The lift of our robot climbs a fixed steel rack: module 5, 20° pressure angle, 30 mm wide. I need the gear that runs on it. The gearbox shaft's axis lies 50 mm from the rack's pitch line. Along the shaft, with the rack's middle as datum, a 30 mm shoulder stands at −29 mm and the shaft ends at +8 mm. The shaft is 25 mm in diameter with an 8 mm key that rises 3 mm above it and runs from −25 mm to the end. The gear must lift with 5.6 kN at 50 mm/s, in grit and with little grease. It goes on last, from the shaft's free end, and must not wander. One per machine, 40 a year.

A 50 mm pitch radius at module 5 means 20 teeth. They are 26 mm wide, 2 mm inside the rack on each side, and cut 0.5 mm thin for backlash, so grit does not jam them. Tooth bending is about 5600 / (26 × 5 × 0.32) = 135 MPa. The blank is turned from C45, hobbed and hardened against wear.

The key is the tighter spot. The torque is 5.6 kN × 50 mm = 280 N m, or 22.4 kN at the shaft's surface. Under the teeth alone only 21 mm of key would bear, at 355 MPa. A 50 mm hub, 16 mm long, fills the space to the shoulder, so the key bears over 33 mm at 226 MPa.

The hub also holds a radial M8 set screw, a quarter turn from the keyway, which fixes the gear along the shaft. The keyway is broached right through, so the gear slides on from the free end.

The model, in CadQuery:

```python
"""Hoist pinion."""

import math
import cadquery as cq

KEY_W, KEY_TOP, SHAFT_D = 8, 15.5, 25  # DIN 6885 key on a 25 shaft
HOIST_MODULE = 5
HOIST_TEETH = 20


def sin(degrees):
    return math.sin(math.radians(degrees))


def cos(degrees):
    return math.cos(math.radians(degrees))


def keyed_shaft(d, z0, z1, key_w, key_top, key_z0):
    """A shaft with its key toward +x, or the bore for it."""
    shaft = cq.Workplane("XY", origin=(0, 0, z0)).circle(d / 2).extrude(z1 - z0)
    key = cq.Workplane("XY", origin=(0, 0, key_z0)).center(key_top / 2, 0).rect(key_top, key_w).extrude(z1 - key_z0)
    return shaft.union(key)


def spur_gear(module, teeth, backlash):
    """Involute outline at 20 degrees, a tooth on +x."""
    pitch = module * teeth / 2
    base, root, tip = pitch * cos(20), pitch - 1.25 * module, pitch + module
    involute = lambda r: math.degrees(math.tan(math.acos(base / r)) - math.acos(base / r))
    half = lambda r: math.degrees((math.pi * module - 2 * backlash) / 4 / pitch) + involute(pitch) - involute(r)
    at = lambda r, angle: (r * cos(angle), r * sin(angle))
    flank = [(r, half(r)) for r in (base + (tip - base) * k / 8 for k in range(9))]
    blend = 0.45 * module
    foot = half(base) + math.degrees(blend / root)
    mid_foot = half(base) + 0.3 * (foot - half(base))
    gear = cq.Workplane("XY").moveTo(*at(root, -foot))
    for k in range(teeth):
        a = 360 * k / teeth
        gear = (
            gear.threePointArc(at(root + 0.3 * blend, a - mid_foot), at(root + blend, a - half(base)))
            .lineTo(*at(base, a - half(base)))
            .spline([at(r, a - h) for r, h in flank[1:]], includeCurrent=True)
            .threePointArc(at(tip, a), at(tip, a + half(tip)))
            .spline([at(r, a + h) for r, h in flank[-2::-1]], includeCurrent=True)
            .lineTo(*at(root + blend, a + half(base)))
            .threePointArc(at(root + 0.3 * blend, a + mid_foot), at(root, a + foot))
            .threePointArc(at(root, a + 180 / teeth), at(root, a + 360 / teeth - foot))
        )
    return gear.close()


PINION_W, PINION_HUB, PINION_HUB_D = 26, 16, 50
module = HOIST_MODULE
teeth = HOIST_TEETH

gear = spur_gear(module, teeth, 0.1 * module).extrude(PINION_W / 2, both=True)
hub = (
    cq.Workplane("XY", origin=(0, 0, -PINION_W / 2 - PINION_HUB))
    .circle(PINION_HUB_D / 2)
    .extrude(PINION_W / 2 + PINION_HUB)
)
bore = keyed_shaft(SHAFT_D, -50, 50, KEY_W, KEY_TOP + 0.3, -50)
cross_hole = cq.Workplane("XZ", origin=(0, 0, -PINION_W / 2 - PINION_HUB / 2)).circle(8 / 2).extrude(40)

result = gear.union(hub).cut(bore).cut(cross_hole)
```
